Design the fixed upper jaw of long-nose locking pliers. Measure forward from the moving jaw's pivot, and up from the line on which the jaws meet. The tips meet 57.8 mm ahead; the moving jaw's face mirrors this one, its blade lies on the line from 11.3 to 20.3 mm ahead, and its boss reaches 6 mm around the pivot. The jaw is fixed into a sheet-steel channel, 5.0 mm wide inside with 1.7 mm corners. The channel's front edge is 14.6 mm ahead, and the underside of its back is 12 mm up there, 11.3 mm up at 7.7 mm ahead and 9.8 mm up over the pivot. Expect 1,000 N near the tip. The tip must be under 4 mm wide and the nose must enter a 9 mm gap; it grips round work and flats of about 5 mm, and the tips must touch before the blade lands. Yearly need: 300,000.

The nose is a cantilever, so it tapers both ways: 3.4 mm wide and 3.6 mm high at the tip, 8 mm wide at the root. About 13 mm behind the tip, 1,000 N gives some 430 MPa, which suits forged 42CrMo4 at 54 HRC. The forging parts on its middle plane with 5 degrees of draft.

The 24 fine teeth run back at 2.4 degrees, so that with a mirrored face the jaws are parallel at 5.0 mm. A hollow with seven coarser gullets behind them takes round work. All are straight across, so one broach cuts them. The anvil is 2 mm wide and lies 0.05 mm above the line, which lets the tips touch first.

The 4.8 mm tang has a shoulder against the channel's front edge and a narrow crest that bears under its back and clears the corners. It arches 6.3 mm above the pivot to clear the boss. The tang is brazed in; hardening, flank grinding and nickel follow.

The part in CadQuery (millimetres):

```python
"""Fixed jaw."""

from math import cos, radians, sin, tan
import cadquery as cq

PLATE = 4.8
DRAFT = 5
JAW_EDGE = 0.4
TIP, NOSE_END, TIP_WIDE, FLANK_TAPER = -57.8, -20.3, 3.4, 3.5
NOSE = [(TIP, 0, 0), (TIP, 3.6, 0.8), (NOSE_END, 12.6, 7.3), (NOSE_END, 0, 0)]
FINE_TEETH, FINE_PITCH, FINE_FIRST, FACE_SLOPE, TOOTH_ANGLE = 24, 1.05, (-57, 0.7), radians(2.4), 82
GULLETS = [(FINE_FIRST[0] + i * FINE_PITCH * cos(FACE_SLOPE), FINE_FIRST[1] + i * FINE_PITCH * sin(FACE_SLOPE))
           for i in range(FINE_TEETH)]
GULLETS += [(-31.6, 2.1), (-30.2, 2.5), (-28.5, 2.9), (-26.7, 3.2), (-24.9, 3.2), (-23.1, 3), (-21.3, 2.5)]
CUTTER_END = -11.3
ANVIL = 2
RELIEF = 14
RELIEF_HIGH = 4.4
ANVIL_BACK = 0.05  # from the line on which the tips meet
FIXED_JAW = [(-32, ANVIL_BACK, 0), (-32, 9.2, 0), (-28, 10.7, 0), (-14.6, 13.9, 0.8), (-14.6, 10.4, 0.5),
             (1, 8.3, 0.8), (1, 6.3, 0.8), (-5, 6.3, 5), (-7, 0.7, 1), (CUTTER_END + 0.5, ANVIL_BACK, 0)]  # tang
CREST, CREST_HALF = [(-19, 12.1, 0), (-8.7, 11.5, 50), (0, 9.75, 0), (0, 6.8, 0), (-19, 6.8, 0)], 1.35  # bears under the handle's back


def outline(corners):
    points = [(x, y) for x, y, _ in reversed(corners)]
    sketch = cq.Sketch().polygon([*points, points[0]])
    for x, y, r in corners:
        if r:
            sketch = sketch.reset().vertices(cq.selectors.NearestToPointSelector((x, y, 0))).fillet(r)
    return sketch.reset()


def drafted(corners, high):
    return cq.Workplane("XY").placeSketch(outline(corners)).extrude(high, taper=DRAFT)


def jaw_forging(plate, nose):
    """A plate with the thicker, tapered nose on it."""
    above_flank = (
        cq.Workplane("XY", origin=(TIP, 0, TIP_WIDE / 2))
        .transformed(rotate=(0, -FLANK_TAPER, 0))
        .rect(100, 40)
        .extrude(10)
    )
    beak = drafted(nose, PLATE).cut(above_flank)

    # the cutter's relief
    long, high = 2 * (CUTTER_END - NOSE_END), 2 * RELIEF_HIGH
    flare = 2 * 4 * tan(radians(25))
    relief = (
        cq.Workplane("XY", origin=(NOSE_END, 0, ANVIL / 2))
        .transformed(rotate=(RELIEF, 0, 0))
        .rect(long, high)
        .workplane(offset=4)
        .rect(long + flare, high + flare)
        .loft()
    )

    return (
        drafted(plate, PLATE / 2)
        .faces(">Z")
        .edges()
        .filter(lambda e: abs(e.positionAt(0.5).y) > 1)
        .chamfer(JAW_EDGE)
        .cut(relief)
        .union(beak)
        .union(drafted(CREST, CREST_HALF))
        .mirror("XY", union=True)
    )


def gullets():
    reach = 4 * tan(radians(TOOTH_ANGLE / 2))
    return (
        cq.Sketch()
        .push(GULLETS)
        .polygon([(0, 0), (-reach, -4), (reach, -4), (0, 0)])
        .reset()
        .clean()
    )


teeth = cq.Workplane("XY").placeSketch(gullets()).extrude(PLATE, both=True)
result = jaw_forging(FIXED_JAW, NOSE).cut(teeth)
```
